A mobile robot's battery hangs in an opening of its chassis plate and is changed from below. Design the tray that carries it, ten a year.

The battery measures 200 (x) x 190 (y) x 132 mm, has edges rounded to 5 mm and weighs 9.5 kg. Origin: the middle of its underside, which lies 42 mm above the floor and 2 mm below the chassis plate. Nothing may hang lower than 35 mm above the floor.

The chassis opening reaches 100 mm to each side in y and from -112.5 to 103.5 mm in x, which leaves 9 mm for sliding the pack toward -x. Beside it are four M5 threads at (±13, ±115). A strap over the battery has feet 2 mm thick, which lie between tray and chassis at the same screws.

One person changes the pack. It must not drop when the screws are eased, and the screws should stay in the chassis.

The tray is one piece of 2 mm 5052-H32, cut by laser and folded twice. Its floor is 190 mm wide. Both ends in x turn up 24 mm, 201 mm apart inside, so they locate the battery and stiffen the floor.

Two ears, 64 mm wide, reach out to 125 mm from the middle and take the screws. Each side carries 47 N with a lever of 20 mm from screw to floor, or 47 x 20 / (64 x 2² / 6) = 22 MPa, far below yield even with shocks.

The screw holes are keyholes: 5.5 mm slots that run 9 mm into 10.5 mm rounds. With the screws eased the pack still hangs on their heads. The user takes its weight, slides it 9 mm and lowers it over the heads, which are 9.5 mm wide.

Tray and button heads end about 37 mm above the floor.

CAD program (FreeCAD, mm):

```python
"""Battery tray. z = 0 is its underside, 2 mm below the brief's origin."""

import math

import FreeCAD as App
import Part
from FreeCAD import Vector

BATTERY, BATTERY_X, STRAP_W, STRAP_FOOT, SHEET_T = (200, 190, 132), 10, 64, 125, 2
KEYHOLE_D, KEYHOLE_SLIDE = 10.5, 9
STRAP_SCREWS = [(BATTERY_X + x, y) for x in (-13, 13) for y in (-115, 115)]
CLEARANCE = {2: 2.4, 2.5: 2.9, 3: 3.4, 4: 4.5, 5: 5.5, 6: 6.6, 8: 9}


def block(x, y, z):
    """A box between the given limits."""
    return Part.makeBox(x[1] - x[0], y[1] - y[0], z[1] - z[0], Vector(x[0], y[0], z[0]))


def span(size, middle=0):
    return middle - size / 2, middle + size / 2


def folded(line, t, width):
    """A sheet that is folded square along a U, given by its outer line in x and z, at an inner radius of one thickness."""
    (x0, top), (_, bottom), (x1, _), _ = line
    inside = [(x1 - t, top), (x1 - t, bottom + t), (x0 + t, bottom + t), (x0 + t, top)]
    points = [Vector(x, -width / 2, z) for x, z in [*line, *inside, line[0]]]
    sheet = Part.Face(Part.makePolygon(points)).extrude(Vector(0, width, 0))
    for z, r in ((bottom, 2 * t), (bottom + t, t)):
        folds = [
            e for e in sheet.Edges
            if abs(e.BoundBox.YLength - width) < 0.01 and abs(e.CenterOfMass.z - z) < 0.01
        ]
        sheet = sheet.makeFillet(r, folds)
    return sheet


TRAY_LINE = [(x, z) for x, zs in zip(span(BATTERY[0] + 1 + 2 * SHEET_T), ((24, 0), (0, 24))) for z in zs]
BATTERY_SCREWS = [(x - BATTERY_X, y) for x, y in STRAP_SCREWS]


def keyholes():
    """With its four screws eased the pack still hangs on their heads. It is unplugged, taken on both hands, slid toward -x and lowered."""
    r, head_r = CLEARANCE[5] / 2, KEYHOLE_D / 2
    neck = KEYHOLE_SLIDE - math.sqrt(head_r**2 - r**2)  # where the slot meets the round hole
    holes = []
    for x, y in BATTERY_SCREWS:
        a, b = Vector(x, y + r, 0), Vector(x, y - r, 0)
        c, d = Vector(x + neck, y - r, 0), Vector(x + neck, y + r, 0)
        wire = Part.Wire([
            Part.Arc(a, Vector(x - r, y, 0), b).toShape(),
            Part.LineSegment(b, c).toShape(),
            Part.Arc(c, Vector(x + KEYHOLE_SLIDE + head_r, y, 0), d).toShape(),
            Part.LineSegment(d, a).toShape(),
        ])
        holes.append(Part.Face(wire).extrude(Vector(0, 0, SHEET_T)))
    return holes


tray = folded(TRAY_LINE, SHEET_T, BATTERY[1])
tray = tray.fuse(block(span(STRAP_W), span(2 * STRAP_FOOT), (0, SHEET_T))).removeSplitter()
tray = tray.cut(keyholes())

result = tray
Part.show(result)
```
